A thin-walled gear cup in a robot's elbow is screwed to the output bearing through its boss, and this part lies between the screw heads and the boss. The boss face is the datum: bore Ø20, outside Ø42, with eight Ø6.3 holes for M6 screws, heads Ø10, on a Ø30 circle from 22.5°. Beyond Ø42 the face runs on level into a diaphragm 0.6 mm thick, which flexes at every motor turn and must never be touched. A Ø19 cable tube passes through the middle. The joint gives 200 N·m at peak, carried by friction at the boss. It runs in grease; 1,500 are needed a year.

Friction sets the load. Each M6 must clamp with 200 / (0.015 × 8 × 0.15) = 11 kN, and under a Ø10 head round a Ø7.2 countersink that presses with about 295 MPa. The friction of 0.15 holds only for dry faces, so boss and bearing are wiped free of grease before they are screwed together: greased, at about 0.1, each screw would need 17 kN, nearly all that an M6 of class 12.9 can give. A steel ring takes this and spreads it over the boss. C45 sheet, 1.5 mm thick, is cut by laser, countersunk at the holes and tumbled.

The outside is Ø41. Only the screws centre the ring, and their holes let it shift by 0.15 mm, so about 0.3 mm still remains to the edge of the boss. The outer edges are rounded by 0.3 mm, so that no burr or sharp corner can reach the diaphragm. The heads extend to Ø40 and are thus fully backed.

The Ø20 bore follows the boss and clears the cable tube. The eight holes match the boss's Ø6.3. If their edges were sharp, the fillet under an M6 head, which may reach Ø6.8, could ride on them. The holes are therefore countersunk to Ø7.2 at 90°, which clears the fillet by 0.2 mm all round, more than the ring's shift of 0.15 mm. Both faces are countersunk, so that the ring fits either way up. The heads press with about 295 MPa instead of the 235 MPa round a plain hole, which C45 still bears.

CAD program (CadQuery, mm):

```python
"""Elbow clamp ring."""

import cadquery as cq

JOINT_SIZES = dict(
    # Crossed roller bearing
    cross=((26, 138, 22.5), (20, 85, 18.5), (16, 70, 16.5)),  # bore, outside, width
    # Strain wave gear
    boss=((54, 4), (42, 3), (33, 2.5)),  # diameter, length
    clamp_ring=(2, 1.5, 1.5),
    cup_circle=(40, 30, 24),
    cup_screw=((8, 16), (6, 12), (4, 10)),
)
HUB_COUNT = 8


class JointSize:
    """What the clamp ring needs from one column of JOINT_SIZES."""

    def __init__(self, column):
        self.cross = JOINT_SIZES["cross"][column]
        self.boss = JOINT_SIZES["boss"][column]
        self.clamp_ring = JOINT_SIZES["clamp_ring"][column]
        self.cup_circle = JOINT_SIZES["cup_circle"][column]
        self.cup_screw = JOINT_SIZES["cup_screw"][column]


ELBOW = JointSize(1)

j = ELBOW

piece = (
    cq.Workplane("XY")
    .circle((j.boss[0] - 1) / 2)
    .circle(j.cross[0] / 2)
    .extrude(j.clamp_ring)
    .faces(">Z")
    .workplane(origin=(0, 0, j.clamp_ring))
    .polarArray(j.cup_circle / 2, 180 / HUB_COUNT, 360, HUB_COUNT)
    .hole(j.cup_screw[0] + 0.3)
)
piece = piece.edges("%CIRCLE").edges(cq.selectors.RadiusNthSelector(0)).chamfer(0.45)  # to 7.2, clear of the fillets under the heads
piece = piece.edges("%CIRCLE").edges(cq.selectors.RadiusNthSelector(-1)).fillet(0.3)

result = piece
```
